- Carries an inductive sensor that watches for a carriage running too far. It must lift out for service together with the sensor and both its nuts.
- Sensor: M12, 50 mm long, upright, 28 g. It is held by one nut above and one below, each 17 mm across flats and 4 mm high.
- Below: a sheet-metal bed with a 21 mm opening on the sensor's axis, and M5 threads 19 mm either side of it, in line with the carriage's travel.
- Above: a steel flag passes 8.2 mm over the bed, and the sensor's face stands 1 mm under it. The carriage's toothed belt runs 14.2 mm over the bed, and reaches from 2 mm beyond the sensor's axis on the guide block's side to 14 mm on the conveyor's.
- To one side, a moving guide block passes 12 mm from the sensor's axis. On the other, a conveyor belt's edge runs at 31 mm.
- Loads: only the sensor's weight and vibration.
- 400 a year are needed.

Height is what is scarce. The upper nut takes 4 mm of the 8.2 mm under the flag, so I make the plate 2 mm thick, and 2.2 mm stay over the nut. The sensor's face stands 1.2 mm out of it, which leaves the 1 mm gap to the flag. The lower nut hangs in the bed's opening. At about 19.6 mm over its corners it passes the 21 mm hole, so the whole set lifts out once two screws are undone. The toothed belt lies over both screws and sensor, though, and 14.2 mm is too little to draw out a sensor 50 mm long. So with the machine locked off and the carriage clear, the belt is first slackened at its idler and drawn about 15 mm toward the conveyor.

The plate is 52 x 22 mm. Its half width of 11 mm stays inside the guide block's 12 mm, and its length leaves 7 mm from each screw's centre to the end. The holes are 12.5 mm for the sensor and 5.5 mm for the M5 screws.

It is a flat blank, laser cut from S235 and zinc plated. The sensor weighs so little that strength plays no part.

The model, in OpenSCAD:

```openscad
// Overtravel plate.

$fn = 96;

CLEAR_5 = 5.5;
LIMIT_PLATE = [52, 22, 2];
LIMIT_SCREWS = 38;
LIMIT_HOLE = 12.5;
BOTH = [-1, 1];  // the two screws, either side of the sensor along x
eps = 0.01;

// Holes along z, right through the plate.
module pierce(points, d) {
    for (p = points)
        translate([p[0], p[1], -eps])
            cylinder(d = d, h = LIMIT_PLATE[2] + 2 * eps);
}

module flat_plate(w, h, t, corner = 2) {
    linear_extrude(height = t)
        offset(r = corner)
            square([w - 2 * corner, h - 2 * corner], center = true);
}

difference() {
    flat_plate(LIMIT_PLATE[0], LIMIT_PLATE[1], LIMIT_PLATE[2]);
    pierce([[0, 0]], LIMIT_HOLE);
    pierce([for (k = BOTH) [k * LIMIT_SCREWS / 2, 0]], CLEAR_5);
}
```
